- Switches a loop of tube into a trumpet's air way when pressed 16 mm down.
- Datum: heights from the valve's bottom face, angles from the bell direction, positive to the left.
- Casing: bore 17 H6, 11 mm ports. Through ports: -150° at 39, -30° at 44. Loop ports: 90° at 37 and 57.
- At rest, join the through ports. Pressed, join -150° to the lower loop port and -30° to the upper.
- Spring below: 11 mm outside, top at height 32, pushing 1.7 to 3.5 N.
- Above: guide washer 14 mm across, 2 mm thick, nose 1.95 mm wide at 0°, clamped by an M4 stud; its upper face at height 109.
- Trapped air must escape past the washer.
- Sealed by oil; wet breath, 0.2 bar; must return quickly.
- Two similar pistons must not be confused with it.
- 500 a year.

Three separate passages have to cross a 17 mm cylinder. I cast the shell and three curved liners in one, lost-wax in brass, which avoids brazing liners in. The space round them is hollow, to keep the moving mass low.

One passage joins the through ports at rest. The other two wait 16 mm above the ports that they serve. With a 10.6 mm bore, up to 5.4 mm of sealing wall remains between openings on each through port's line and up to 9.4 mm on the loop ports' line, and less where a passage slopes.

The outside is ground and nickel-plated to 16.985 mm, for at least 0.015 mm of play.

The foot has an 11.6 mm spring seat with a coned entry. The top has a recess and a 2 mm notch for the washer, over an M4 thread in a boss. The washer would cover the two vents, so each runs out to the edge in a slot 3.5 mm deep. Two shallow rings identify the piston.

The part in FreeCAD (millimetres):

```python
"""Second piston."""

from math import cos, radians, sin, sqrt
import FreeCAD as App
import Part
from FreeCAD import Vector

STROKE = 16
CASING = 20
CASING_BORE = 17
CASING_TOP = 111
LOOP_Y, SKEW = (37, 57), 30
INLET_Y, OUTLET_Y, ARCH_Y = 49, 46, {1: 39, 2: 44}  # the arch ahead of valve 1, and of valve 2
LOOP_ANGLE = {1: -125, 2: 90, 3: 73}
PORTS = {1: ((-SKEW, ARCH_Y[1]), (180 - SKEW, OUTLET_Y)),
         2: ((SKEW - 180, ARCH_Y[1]), (-SKEW, ARCH_Y[2])),
         3: ((SKEW - 180, ARCH_Y[2]), (-SKEW, INLET_Y))}
KNEES = {1: ((0.3, 0.7, 41.9), (0.4, -2.1, 54.4), (-2.1, -0.4, 67.5)),
         2: ((-0.1, -2.1, 41.5), (-1.6, 1.5, 53.1), (1, 0.5, 66.5)),
         3: ((0.9, -2.1, 45.3), (-1.9, 1, 57.4), (2.1, 0.4, 69.3))}
PASSAGE = 10.6
LINER = 12.7
FELT = 2
PISTON_PLAY = 0.015  # the least on the diameter: the bore is honed H6 and the piston ground h6
PISTON, PLATE, PISTON_BORE, PISTON_FOOT, PISTON_TOP = CASING_BORE - PISTON_PLAY, 0.005, 15.4, 29, CASING_TOP - FELT  # across its nickel plate, which is this thick
PISTON_DECK, PISTON_BOSS, PISTON_MOUTH, VENT, VENT_R = 1.2, (7, 5), 9.5, 2.5, 5.6  # its top wall, the boss under it, its openings below and above
VENT_DEPTH = 3.5  # each vent runs out to the edge in a slot this deep, so that air and oil pass the key and its felt
MARK, MARK_DEPTH, MARK_Y, MARK_STEP = 0.5, 0.15, 104, 1.5  # one, two or three rings tell the pistons apart
KEY = 2
KEY_D = 14
KEY_THICK = 2
KEY_PLAY = 0.05
KEY_Y = PISTON_TOP - KEY_THICK
SPRING_SEAT = 11.6
SPRING_TOP = 32
SPRING_LEAD = 1.5
STEM_STUD = (4, 8)


def on_valve(d, angle, height):
    """A place on a casing or piston, in its own frame."""
    return Vector(d / 2 * cos(radians(angle)), d / 2 * sin(radians(angle)), height)


def passages(valve, d):
    """Three rings that cross the piston as it stands up: one joins the through ports, two wait one stroke above their ports."""
    low, high = PORTS[valve]
    pairs = [(low, high)] + [((angle, y + STROKE), (LOOP_ANGLE[valve], loop + STROKE)) for (angle, y), loop in zip((low, high), LOOP_Y)]
    rings = []
    for (a, b), knee in zip(pairs, KNEES[valve]):
        arc = Part.Arc(on_valve(CASING_BORE, *a), Vector(*knee), on_valve(CASING_BORE, *b)).toShape()
        center, normal = arc.Curve.Center, arc.Curve.Axis
        y_dir = arc.valueAt((arc.FirstParameter + arc.LastParameter) / 2) - center
        # only the half of the ring that meets the piston
        ring = Part.makeTorus(arc.Curve.Radius, d / 2, Vector(0, 0, 0), Vector(0, 0, 1), 0, 360, 180)
        ring.Placement = App.Placement(center, App.Rotation(y_dir.cross(normal), y_dir, normal, "ZYX"))
        rings.append(ring)
    return rings


def piston_body():
    r, seat, recess = PISTON / 2 - PLATE, SPRING_SEAT / 2, (KEY_D + KEY_PLAY) / 2
    outline = [(0, SPRING_TOP), (seat, SPRING_TOP), (seat, PISTON_FOOT + SPRING_LEAD), (r - 0.45, PISTON_FOOT), (r - 0.2, PISTON_FOOT), (r, PISTON_FOOT + 0.4),
               (r, PISTON_TOP), (recess, PISTON_TOP), (recess, KEY_Y), (0, KEY_Y), (0, SPRING_TOP)]
    profile = Part.Face(Part.makePolygon([Vector(x, 0, z) for x, z in outline]))
    return profile.revolve(Vector(0, 0, 0), Vector(0, 0, 1), 360)


def piston_hollow(valve):
    """The room round the passages, open through the spring's seat and two vents."""
    r, mouth, boss, deck = PISTON_BORE / 2, PISTON_MOUTH / 2, PISTON_BOSS[0] / 2, KEY_Y - PISTON_DECK
    floor, f = SPRING_TOP + PISTON_DECK, 0.6
    m = f * (1 - sqrt(0.5))  # from a corner to the middle of its arc, along each axis

    def line(*points):
        return Part.LineSegment(*[Vector(x, 0, z) for x, z in points]).toShape()

    def arc(*points):
        return Part.Arc(*[Vector(x, 0, z) for x, z in points]).toShape()

    profile = Part.Face(Part.Wire([
        line((0, PISTON_FOOT), (mouth, PISTON_FOOT)),
        line((mouth, PISTON_FOOT), (mouth, floor)),
        line((mouth, floor), (r - f, floor)),
        arc((r - f, floor), (r - m, floor + m), (r, floor + f)),
        line((r, floor + f), (r, deck - f)),
        arc((r, deck - f), (r - m, deck - m), (r - f, deck)),
        line((r - f, deck), (boss + f, deck)),
        arc((boss + f, deck), (boss + m, deck - m), (boss, deck - f)),
        line((boss, deck - f), (boss, deck - PISTON_BOSS[1])),
        line((boss, deck - PISTON_BOSS[1]), (0, deck - PISTON_BOSS[1])),
        line((0, deck - PISTON_BOSS[1]), (0, PISTON_FOOT)),
    ]))
    hollow = profile.revolve(Vector(0, 0, 0), Vector(0, 0, 1), 360)
    for y in (VENT_R, -VENT_R):
        hollow = hollow.fuse(Part.makeCylinder(VENT / 2, 2 * KEY_THICK, Vector(0, y, KEY_Y - KEY_THICK)))
    for liner in passages(valve, LINER):
        hollow = hollow.cut(liner)
    return max(hollow.Solids, key=lambda s: s.Volume)


valve = 2

part = piston_body().cut(piston_hollow(valve))
for passage in passages(valve, PASSAGE):
    part = part.cut(passage)

stud = Part.makeCylinder(STEM_STUD[0] / 2, STEM_STUD[1], Vector(0, 0, KEY_Y - STEM_STUD[1]))
keyway = Part.makeBox(PISTON, KEY, KEY_THICK, Vector(0, -KEY / 2, KEY_Y))
part = part.cut(stud).cut(keyway)

for y in (VENT_R, -VENT_R - PISTON):
    slot = Part.makeBox(VENT, PISTON, VENT_DEPTH, Vector(-VENT / 2, y, PISTON_TOP - VENT_DEPTH))
    part = part.cut(slot)

for k in range(valve):
    base = Vector(0, 0, MARK_Y - k * MARK_STEP)
    mark = Part.makeCylinder(CASING / 2, MARK, base).cut(Part.makeCylinder(PISTON / 2 - MARK_DEPTH, MARK, base))
    part = part.cut(mark)

result = part.removeSplitter()
Part.show(result)
```
